The thumb of a wooden hand swings between two upright cheeks on a 3 mm plate, and this is the cheek nearer the palm. From the thumb's pivot, x up and y forward, a 4.2 × 3 mm axle turns at (0, 0) and pushes toward the wrist with about 30 N; fixed keys with 3.2 × 3 mm ends sit at (10, −1.5), flat along x, and at (2.9, 16.4), turned 36°, the second being the thumb's shut stop, pressed forward and down with about 20 N. The plate's top lies at x = −3, starts about 12 mm forward of the pivot and has a plain slot of 6.3 × 4.2 mm centred at y = 22, its length along y; 3,000 cheeks a year.

The plate's slot is 4.2 mm across, so it is meant for 4 mm sheet. I use birch plywood of that thickness and cut the cheek by laser.

The pivot overhangs the plate's rear edge. That lets the hub be a full 6 mm radius, hanging below the plate's top. With a 5.4 mm hole for an axle of 5.16 mm over its corners, 3.3 mm of wood is left all round.

One solid tab, 6.4 mm wide, presses into the plate. The foot bears on the plate from its edge to y = 27. The tab takes the axle's push at the middle of the plate's thickness, 3 + 1.5 = 4.5 mm below the axle, so the push tips the cheek back over the plate's edge with 30 × 4.5 = 135 N·mm. The foot can only press on the plate, so the tab's grip must hold the cheek down, 22 − 12 = 10 mm from that edge, with about 14 N. At a friction of 0.3 this takes a squeeze of 14 / (0.3 × 2 × 2.6 × 4) = 2.2 MPa on the tab's two edges, which birch plywood pressed by 0.1 mm in 6.4 mm gives several times over.

The slot at (10, −1.5) has spring tongues. The stop key's slot is plain and turned 36° to suit its key. The cheek rises to x = 27, and a window opens its middle.

CAD program (build123d, mm):

```python
"""Inner thumb cheek."""

from functools import cache
from math import acos, atan2, cos, degrees, hypot, radians, sin, tan
from build123d import *

T = 3
THUMB_T = 4
PRESS = 0.1  # a joint grips on two cut edges, by this much; the kerf is set on a test strip of each batch of sheet
SLACK = 0.2  # room across the sheet's thickness in every mortise and slot: sheet 0.3 under to 0.2 over size fits
RELIEF, TONGUE, OVERHANG = 0.2, 0.7, 0.6  # a hairline cut, the spring tongue that it frees, and how far both run past the joint
LEAD_IN = 0.4
TAB, SPLIT_TAB, SOLID_TAB, PRONG_CUT = 3.2, 5.4, 6.4, 0.4
KEY_HOLE = 5.4
KNUCKLE_Z = 16
THUMB_AT = (-194, 62.5, 22)
THUMB_GUIDE_PIVOT = (10, -1.5)
THUMB_SHUT = 36
THUMB_BAR_DEPTH = 10
INNER_TABS = (22,)


def polar(r, angle, centre=(0, 0)):
    return centre[0] + r * cos(radians(angle)), centre[1] + r * sin(radians(angle))


def turned(point, angle):
    return polar(hypot(*point), heading((0, 0), point) + angle)


def heading(a, b):
    return degrees(atan2(b[1] - a[1], b[0] - a[0]))


def both_sides(points, axis):
    """Half an outline and its mirror image, with coordinate 0 or 1 negated."""
    return [*points, *[tuple(-v if k == axis else v for k, v in enumerate(p)) for p in reversed(points) if p[axis]]]


def polygon(corners):
    """A face through corners (x, y) or (x, y, radius)."""
    path = []
    for k, corner in enumerate(corners):
        p = Vector(*corner[:2])
        a, b = ((Vector(*corners[j % len(corners)][:2]) - p).normalized() for j in (k - 1, k + 1))
        if len(corner) == 2:
            path.append([p])
        else:
            r, half = corner[2], acos(a.dot(b)) / 2
            path.append([p + a * (r / tan(half)), p + (a + b).normalized() * (r / sin(half) - r), p + b * (r / tan(half))])
    edges = []
    for here, there in zip(path, path[1:] + path[:1]):
        edges += [Edge.make_three_point_arc(*here)] if len(here) == 3 else []
        edges += [Edge.make_line(here[-1], there[0])]
    face = Face(Wire(edges))
    return face if face.normal_at().Z > 0 else -face


class Outline(BaseSketchObject):
    def __init__(self, *corners, rotation=0, mode=Mode.ADD):
        super().__init__(polygon(corners), rotation, mode=mode)


class Window(BaseSketchObject):
    def __init__(self, *corners, radius=0.5):
        super().__init__(polygon([(*c, radius) for c in corners]), mode=Mode.SUBTRACT)


class Bore(BaseSketchObject):
    def __init__(self, diameter):
        super().__init__(Face(Wire.make_circle(diameter / 2)), mode=Mode.SUBTRACT)


def tongue(wall, end):
    """Corners from a gripping edge at x = wall round the far side of its tongue, whose root lies at y = end."""
    return [(wall, RELIEF / 2), (wall + TONGUE, RELIEF / 2), (wall + TONGUE, end), (wall + TONGUE + RELIEF, end)]


class Mortise(BaseSketchObject):
    """Grips a tab or key of that width by its two cut edges, and clears its thickness."""

    def __init__(self, width=TAB, rotation=0, sheet=T):
        super().__init__(Face.make_rect(width - PRESS, sheet + SLACK), rotation, mode=Mode.SUBTRACT)


class SprungMortise(BaseSketchObject):
    """A mortise whose two gripping edges are spring tongues."""

    def __init__(self, width=TAB, rotation=0, sheet=T):
        wall, half = (width - PRESS) / 2, (sheet + SLACK) / 2
        end = both_sides([(wall, half), *tongue(wall, half + OVERHANG)], 1)
        super().__init__(polygon([*end, *((-x, -y) for x, y in end)]), rotation, mode=Mode.SUBTRACT)


class Tab(BaseSketchObject):
    """Stands out along +y by length, here the plate's 3 mm. One of width SPLIT_TAB has three springy prongs."""

    def __init__(self, width=TAB, rotation=0, length=T):
        half = [(width / 2, 0), (width / 2, length - LEAD_IN), (width / 2 - LEAD_IN, length)]
        if width == SPLIT_TAB:
            inner, outer = width / 6 - PRONG_CUT / 2, width / 6 + PRONG_CUT / 2
            half += [(outer, length), (outer, 0.2), (inner, 0.2), (inner, length)]
        super().__init__(polygon(both_sides(half, 0)), rotation)


def at(point, angle=0):
    return Pos(*point) * Rot(0, 0, angle)


THUMB_STOP = turned((12, THUMB_BAR_DEPTH + T / 2), THUMB_SHUT)
THUMB_KEYS = [at(THUMB_GUIDE_PIVOT), at(THUMB_STOP, THUMB_SHUT)]


def thumb_cheek(tail, tabs, bore):
    foot = KNUCKLE_Z + T - THUMB_AT[2]
    with BuildPart() as piece:
        with BuildSketch():
            Outline((foot, 0), (0, -5.5), (8, -6.5, 4), (17, -7, 4), (27, -2, 3), (27, 3, 3), (8, 17, 4), (4, 21.5, 3), (4, tail - 3, 1),
                    (0, tail, 1), (foot, tail))
            Circle(6)
            Bore(bore)
            with Locations(THUMB_KEYS[0]):
                SprungMortise()
            with Locations(THUMB_KEYS[1]):
                Mortise()
            with Locations(*((foot, v) for v in tabs)):
                Tab(SOLID_TAB, 90)
            Window((6.8, 3.8), (15, 3.8), (22.5, 2), (23, 3), (7.5, 13.5), radius=0.4)
        extrude(amount=THUMB_T)
    return piece.part


@cache
def make_inner_thumb_cheek():
    return thumb_cheek(27, INNER_TABS, KEY_HOLE)


result = make_inner_thumb_cheek()
```
